Design the housing of a fused switch hung on busway indoors; 3,000 a year. Origin: centre of the back's outer face; x across, y along, z toward the cover, mm.

Back: lies on flanges 185 over all. Opening 140 x 44, centred. Holes 5 at (±79, 0), (-82.5, -177), the last for an earth stud, whose lug, 27 x 14, lies on the inner face, centred on (-76, -177); 5.5 at (-70, 41.5), (-70, 54.5) for the earth spring, whose foot, 13 x 25, lies on the outer face.

Cover: underside at z 133.5, skirt 187 x 377 inside, 1 mm hinge leaves under it.

Both long walls: holes 5.5 at y -120 and 100, z 23; conduit knockout 22.2 at y -168, z 70.

Wall +x: holes 5 at (y, z) = (160, 85), (160, 107), (177, 119).

Wall -y: holes 5.4 at x ±46, ±72, z 108; 5 at x 80, z 92.5, for the cover's earth stud; knockouts 22.2 at x ±45 and 28 at x 0, z 70.

Supports on the long walls carry 10 kg plus a 150 N pull.

A deep shell in these numbers doesn't repay drawing tools, so the box is one blank of 1.5 mm DC01, laser-cut, with its knockouts punched, folded up on four sides, welded at the corners and painted. It weighs about 2.5 kg.

Outside it is 185 x 375 mm. That matches the flanges and leaves 1 mm all round inside the cover's skirt for the hinge leaves. The walls are 133.4 mm high, 0.1 mm short of the cover.

Bends have a 1.5 mm inside radius. A 3.9 mm relief at each corner of the back keeps the folds from tearing into each other. Neighbouring walls stop 0.15 mm short of meeting at their inner edges, leaving an open corner for the weld.

The knockouts are pushed in 0.6 mm, so 0.9 mm of the sheet's thickness is left to hold each disc. At z 70 they are well clear of the bends. Held all round, they couldn't be knocked out on site: 0.9 mm all round a 22.2 mm disc is 63 mm² of steel, which at 216 N/mm² in shear takes about 14 kN to break. So the punching shears each disc free, with a gap of 0.1 mm, but for two ties 2 mm wide. Their 3.6 mm² break at about 0.8 kN, which a hammer blow gives.

Paint all over would insulate the earth connections, so these places are masked before painting: 15 x 27 mm on the back's outer face, centred on (-70, 48), for the earth spring; 28 x 16 mm on its inner face, centred on (-76, -177), for the lug, which would otherwise rest on paint; a 14 mm round about the cover's earth stud, inside wall -y; and the threads of both earth studs. After painting, contact grease keeps the bare steel from rusting.

The model, in FreeCAD, shows the knockouts with their ties; the masking has no shape and is only noted there.

```python
"""Box."""

import FreeCAD as App
import Part
from FreeCAD import Vector
from math import cos, radians, sin

COVER_W = 190
COVER_L = 380
SKIRT, DEPTH = 14, 135
SHEET = 1.5
PLATE = 3
BACK = 39.5  # the back's height in the whole switch's coordinates; the box itself is drawn with its back at z = 0
TOP = BACK + DEPTH
LEAF = 1  # hinge leaf, which fills the gap under the skirt
BOX_W, BOX_L, BOX_H = COVER_W - 2 * (SHEET + LEAF), COVER_L - 2 * (SHEET + LEAF), DEPTH - SHEET - 0.1
WALL_X = BOX_W / 2 - SHEET
CORNER_GAP, RELIEF = 0.15, 0.9
WINDOW = (140, 44)
KNOCKOUT_Z, KNOCKOUT_H, SIDE_KNOCKOUT = 70, 0.6, (-168, 22.2)
END_KNOCKOUTS = [(-45, 22.2), (0, 28), (45, 22.2)]  # for 1/2 and 3/4 inch conduit
KNOCKOUT_GAP, KNOCKOUT_TIE = 0.1, 2  # each disc is sheared free but for two ties of this width
HINGE_X = 59
KNUCKLE = 5
HINGE_AT = Vector(0, -BOX_L / 2 - KNUCKLE / 2, TOP - SKIRT - KNUCKLE / 2 - 0.5)
HINGE_SCREW = (13, 10)
JAW_STUD_X = 79
EARTH_JAW = Vector(-70, 48, 0)
EARTH_SCREW_Y = (-6.5, 6.5)
EARTH = Vector(-82.5, -177, 0)  # clear of the conduit fittings; the near wall keeps the lug from turning
BOND = Vector(80, SHEET - BOX_L / 2, 132)  # the cover's earth stud; paint is masked off here, under the lug at EARTH and under the earth spring
PAN_SCREW_Y = (-120, 100)
PAN_SCREW_Z = BACK + 23
BUSH_FLANGE = (16, 4)
RETURN_SPRING, RETURN_L = {"wire": 0.8, "outer": 8, "active_coils": 14, "free_length": 24}, 40
PIN_D = 5
NECK = (3.8, 3.3)
SPRING_PIN = 9
LATCH, LATCH_STOP = Vector(WALL_X - BUSH_FLANGE[1] - PLATE, 160, TOP - 50), 22  # its pivot, and the post above it
LATCH_PIN = (-17.5, 34)
M5 = 5.5
STUD_HOLE = 5
HINGE_HOLE = 5.4


def polar(r, angle):
    return Vector(r * cos(radians(angle)), r * sin(radians(angle)), 0)


def hooked(pin, angle, spring, length, post=NECK[0]):
    """The two ends of a spring that runs from the neck of a pin, and the place of the post that anchors it."""
    near, far = [(d + spring["wire"]) / 2 + 0.15 for d in (NECK[0], post)]
    start = pin - polar(near, angle)
    return start, start + polar(length, angle), start + polar(length - far, angle)


LATCH_ANCHOR = hooked(LATCH + Vector(PLATE - SPRING_PIN, *LATCH_PIN), 90, RETURN_SPRING, RETURN_L, PIN_D)[-1]
LATCH_POSTS = [LATCH + Vector(0, 0, z) for z in (0, LATCH_STOP)]
WALL_STUDS = LATCH_POSTS + [LATCH_ANCHOR]
HINGE_SCREWS = [(x + dx, HINGE_AT.z - HINGE_SCREW[1]) for x in (-HINGE_X, HINGE_X) for dx in (-HINGE_SCREW[0], HINGE_SCREW[0])]
NEAR_HOLES = [(x, z, HINGE_HOLE) for x, z in HINGE_SCREWS] + [(BOND.x, BOND.z, STUD_HOLE)]
EARTH_SCREWS = [EARTH_JAW + Vector(0, y, 0) for y in EARTH_SCREW_Y]
FLOOR_HOLES = [(-JAW_STUD_X, 0, STUD_HOLE), (JAW_STUD_X, 0, STUD_HOLE), (EARTH.x, EARTH.y, STUD_HOLE)] + [(p.x, p.y, M5) for p in EARTH_SCREWS]

turn = 2 * SHEET


def flange(angle, across, along):
    """A wall and the bend that joins it to the floor, on the side that faces the angle."""
    edge, half = across / 2 - turn, along / 2 - turn
    section = Part.Face(Part.makePolygon([
        Vector(edge, -half, 0),
        Vector(edge, half, 0),
        Vector(edge, half, SHEET),
        Vector(edge, -half, SHEET),
        Vector(edge, -half, 0),
    ]))
    bend = section.revolve(Vector(edge, 0, turn), Vector(0, -1, 0), 90)
    width = along - 2 * (SHEET + CORNER_GAP)
    wall = Part.makeBox(SHEET, width, BOX_H - turn, Vector(across / 2 - SHEET, -width / 2, turn))
    return bend.fuse(wall).rotated(Vector(0, 0, 0), Vector(0, 0, 1), angle)


floor = Part.makeBox(BOX_W - 2 * turn, BOX_L - 2 * turn, SHEET, Vector(turn - BOX_W / 2, turn - BOX_L / 2, 0))
cuts = [Part.makeBox(WINDOW[0], WINDOW[1], SHEET, Vector(-WINDOW[0] / 2, -WINDOW[1] / 2, 0))]
for x, y, d in FLOOR_HOLES:
    cuts.append(Part.makeCylinder(d / 2, SHEET, Vector(x, y, 0)))

flanges = [
    flange(angle, across, along)
    for angle, across, along in ((0, BOX_W, BOX_L), (90, BOX_L, BOX_W), (180, BOX_W, BOX_L), (270, BOX_L, BOX_W))
]
box = floor.multiFuse(flanges).removeSplitter()

relief = turn + RELIEF
for x in (-BOX_W / 2, BOX_W / 2):
    for y in (-BOX_L / 2, BOX_L / 2):
        cuts.append(Part.makeBox(2 * relief, 2 * relief, 2 * relief, Vector(x - relief, y - relief, -relief)))

# each wall's outer face: its origin, the direction along it and the direction into the box
right = (Vector(BOX_W / 2, 0, 0), Vector(0, 1, 0), Vector(-1, 0, 0))
left = (Vector(-BOX_W / 2, 0, 0), Vector(0, 1, 0), Vector(1, 0, 0))
near = (Vector(0, -BOX_L / 2, 0), Vector(1, 0, 0), Vector(0, 1, 0))
pan_holes = [(y, PAN_SCREW_Z, M5) for y in PAN_SCREW_Y]
stud_holes = [(p.y, p.z, STUD_HOLE) for p in WALL_STUDS]
for (origin, along, inward), holes in ((right, pan_holes + stud_holes), (left, pan_holes), (near, NEAR_HOLES)):
    for u, z, d in holes:
        cuts.append(Part.makeCylinder(d / 2, SHEET, origin + along * u + Vector(0, 0, z - BACK), inward))

slugs = []
for (origin, along, inward), knockouts in ((right, [SIDE_KNOCKOUT]), (left, [SIDE_KNOCKOUT]), (near, END_KNOCKOUTS)):
    for u, d in knockouts:
        centre = origin + along * u + Vector(0, 0, KNOCKOUT_Z)
        cuts.append(Part.makeCylinder(d / 2, SHEET, centre, inward))
        sunk = centre + inward * KNOCKOUT_H
        slugs.append(Part.makeCylinder(d / 2 - KNOCKOUT_GAP, SHEET, sunk, inward))
        # a strip across the disc, whose ends run 1 mm into the wall, makes both ties
        strip = [
            sunk + along * (i * KNOCKOUT_TIE / 2) + Vector(0, 0, j * (d / 2 + 1))
            for i, j in ((-1, -1), (1, -1), (1, 1), (-1, 1), (-1, -1))
        ]
        slugs.append(Part.Face(Part.makePolygon(strip)).extrude(inward * (SHEET - KNOCKOUT_H)))

result = box.cut(cuts).multiFuse(slugs).removeSplitter()
Part.show(result)
```
